Wire enters a coil winder's spinning ring over a guide pulley, which stands above the top edge of the head plate. This bracket carries the pulley's spindle. Datum: spindle axis and head plate's front face; places are (rearward, up) in mm.
- Fixing: one M6 thread in the head plate at (10.6, −42.7). The plate's top edge is at height −28.
- Spindle: shank 7.95 across. It slides lengthwise by hand to line the pulley up, and is locked without tools by an M4 thumb screw, 10 long under a head 14 across.
- The pulley's back is 20.5 in front of the face, and must be able to come back by 14.
- The pulley should also be adjustable upward by at least 5.
- A collar 36 across stands on the head plate at (5.5, −80.6).
- The wire loads the pulley with up to 60 N, 27 in front of the face.
- Yearly need: 150.

The bracket is a flat arm with a boss. The arm lies on the head plate and is only 6 mm thick, so the pulley can come back by 14.5. A boss 17 across extends 14 to the rear, where the space above the plate's edge is free. Together they guide the spindle over 20 mm in an 8 mm bore, which a 6 mm arm alone would not do.

The thumb screw enters the boss 3 behind the arm, pointing away from it, so its head clears the arm's round end. In the arm a slot 6.6 wide takes the fixing screw and leaves 7 mm to raise the pulley. The lower end passes the collar by 3.8.

With the pull along the arm, 60 × 24 = 1,440 N mm bends the 20 mm width less the slot: 1,440/80 = 18 MPa. Plain S235 is enough. Arm and boss are milled from one piece, then chrome plated against rust.

The part in build123d (millimetres):

```python
"""Guide bracket. The spindle slides in its boss, to bring the pulley over the spinning ring.

The origin is where the spindle's axis meets the head plate's front face. x runs down the arm to the fixing screw,
76 degrees below rearward, and z points out of the face.
"""

import math
from collections import namedtuple
from build123d import *

CLEAR = {3: 3.4, 4: 4.5, 5: 5.5, 6: 6.6, 8: 9}  # ISO 273
ThumbScrew = namedtuple("ThumbScrew", "thread long head high")


def polar(centre, radius, degrees):
    return (centre[0] + radius * math.cos(math.radians(degrees)), centre[1] + radius * math.sin(math.radians(degrees)))


GUIDE_ARM_W, GUIDE_ARM_T, GUIDE_ARM_SLOT, GUIDE_BOSS_D, GUIDE_BOSS_L, GUIDE_BORE = 20, 6, (30, 51), 17, 14, 8
GUIDE_LOCK_W, GUIDE_LOCK_ANGLE, GUIDE_LOCK_SCREW = -3, 225, ThumbScrew(thread=4, long=10, head=14, high=4)
CUT = Mode.SUBTRACT
ON_BASE = (Align.CENTER, Align.CENTER, Align.MIN)


def facing(origin, z_dir, x_dir=None):
    return Location(Plane(origin, x_dir=x_dir, z_dir=z_dir))


def bearing_to(a, b):
    return math.degrees(math.atan2(b[1] - a[1], b[0] - a[0]))


class Belt:
    """The pitch line of a belt that runs anticlockwise round wheels (centre, radius); a wheel outside the loop has a negative radius."""

    def __init__(self, wheels, teeth=1, first_tooth=0):
        self.wheels, self.headings, self.spans, self.wraps, self.starts, self.length = wheels, [], [], [], [], 0
        for (a, ra), (b, rb) in zip(wheels, wheels[1:] + wheels[:1]):
            self.headings.append(bearing_to(a, b) + math.degrees(math.asin((ra - rb) / math.dist(a, b))))
            self.spans.append(math.sqrt(math.dist(a, b) ** 2 - (ra - rb) ** 2))
        for k, (_, r) in enumerate(wheels):
            self.wraps.append(math.copysign(1, r) * (self.headings[k] - self.headings[k - 1]) % 360)
            self.starts.append(self.length)
            self.length += abs(r) * math.radians(self.wraps[k]) + self.spans[k]
        self.teeth, self.pitch = teeth, self.length / teeth
        self.lead = math.radians(first_tooth - self.entry(0)) * wheels[0][1] % self.pitch

    def entry(self, k):
        return self.headings[k - 1] - math.copysign(90, self.wheels[k][1])

    def phase(self, k):
        """The angle at which wheel k has a groove."""
        return self.entry(k) + math.degrees((self.lead - self.starts[k]) % self.pitch / self.wheels[k][1])

    def tooth_places(self):
        for n in range(self.teeth):
            s = self.lead + n * self.pitch
            k = max(i for i, start in enumerate(self.starts) if start <= s)
            centre, r = self.wheels[k]
            on_wheel = min(s - self.starts[k], abs(r) * math.radians(self.wraps[k]))
            heading = self.headings[k - 1] + math.degrees(on_wheel / r)
            yield Pos(*polar(polar(centre, r, heading - 90), s - self.starts[k] - on_wheel, heading)) * Rot(0, 0, heading)

    def line(self, outward=0):
        arcs = [[polar(centre, r + outward, self.headings[k - 1] - 90 + math.copysign(self.wraps[k], r) * f) for f in (0, 0.5, 1)]
                for k, (centre, r) in enumerate(self.wheels)]
        return Wire([e for a, b in zip(arcs, arcs[1:] + arcs[:1]) for e in (Edge.make_three_point_arc(*a), Edge.make_line(a[2], b[0]))])


def rod(d, z0, z1, places=((0, 0),), mode=Mode.ADD):
    with Locations(*[(*p, z0) for p in places]):
        Cylinder(d / 2, z1 - z0, align=ON_BASE, mode=mode)


def drill(d, start, along, depth, mode=CUT):
    with Locations(facing(start, along)):
        Cylinder(d / 2, depth, align=ON_BASE, mode=mode)


def slab(face, z0, z1, mode=Mode.ADD):
    extrude(Pos(0, 0, z0) * face, z1 - z0, dir=(0, 0, 1), mode=mode)


def strap(a, b, width, z0, z1, mode=Mode.ADD):
    """A bar or slot with round ends about a and b."""
    slab(Face(Belt([(a, width / 2), (b, width / 2)]).line()), z0, z1, mode)


with BuildPart() as p:
    strap((0, 0), (GUIDE_ARM_SLOT[1], 0), GUIDE_ARM_W, 0, GUIDE_ARM_T)
    rod(GUIDE_BOSS_D, -GUIDE_BOSS_L, 0)
    strap(*[(x, 0) for x in GUIDE_ARM_SLOT], CLEAR[6], 0, GUIDE_ARM_T, CUT)
    Hole(GUIDE_BORE / 2)
    drill(GUIDE_LOCK_SCREW.thread, (0, 0, GUIDE_LOCK_W), (*polar((0, 0), 1, GUIDE_LOCK_ANGLE), 0), GUIDE_BOSS_D)

result = p.part
```
